Needed: 120 a year of the part that holds a pivot shaft in a welded sheet-steel beam. The beam carries two wheels of an off-road vehicle and rocks with the shaft, which is pressed in and must never work loose. From the beam's inner face, its walls lie at 0 to 2.28 mm and 89.72 to 92, with a welded pad on the outer one up to 98.35; their holes will be cut to suit. The shaft's seat is 75.07 mm in diameter. It starts at an 80 mm shoulder at −4 and ends at a retaining ring, 86 mm across, at 102. At worst the shaft presses with 30 kN near the middle of its seat, or tilts in it with 1.8 kN m.

The thin walls can't grip a shaft by themselves, so a tube through both spreads the load over the full 106 mm between shoulder and ring. The 30 kN presses its bore with 30,000 / (75 × 106) = 3.8 MPa, and the tilting moment, a load case of its own, puts up to 6 × 1.8 × 10⁶ / (75 × 106²) = 12.8 MPa on the ends. Both are low for S355, which also welds readily to the beam.

I turn it from tube, 85 mm outside, so the 86 mm ring has the end face behind it. The bore is 75, which gives the shaft 0.07 mm of interference. Welding will distort a 5 mm wall, so the tube is only rough bored at first and finished in the welded beam. It stands 4 mm proud of the inner wall and 3.65 of the pad, which leaves a corner for the weld at each end. All edges have a 1 mm chamfer, and the bore's chamfer leads the shaft in.

The part in CadQuery (millimetres):

```python
"""Pivot sleeve, along Z. It starts at z = 0, which is -4 from the beam's inner face, and runs toward the outer wall."""

import cadquery as cq

SLEEVE_D, SLEEVE_BORE, SLEEVE_X = 85, 75, (318, 424)  # through both walls of the beam; the trunnion is pressed into it
LEAD = 1  # a lead-in on every edge

result = (
    cq.Workplane("XY")
    .circle(SLEEVE_D / 2)
    .circle(SLEEVE_BORE / 2)
    .extrude(SLEEVE_X[1] - SLEEVE_X[0])
    .edges("%CIRCLE")
    .chamfer(LEAD)
)
```
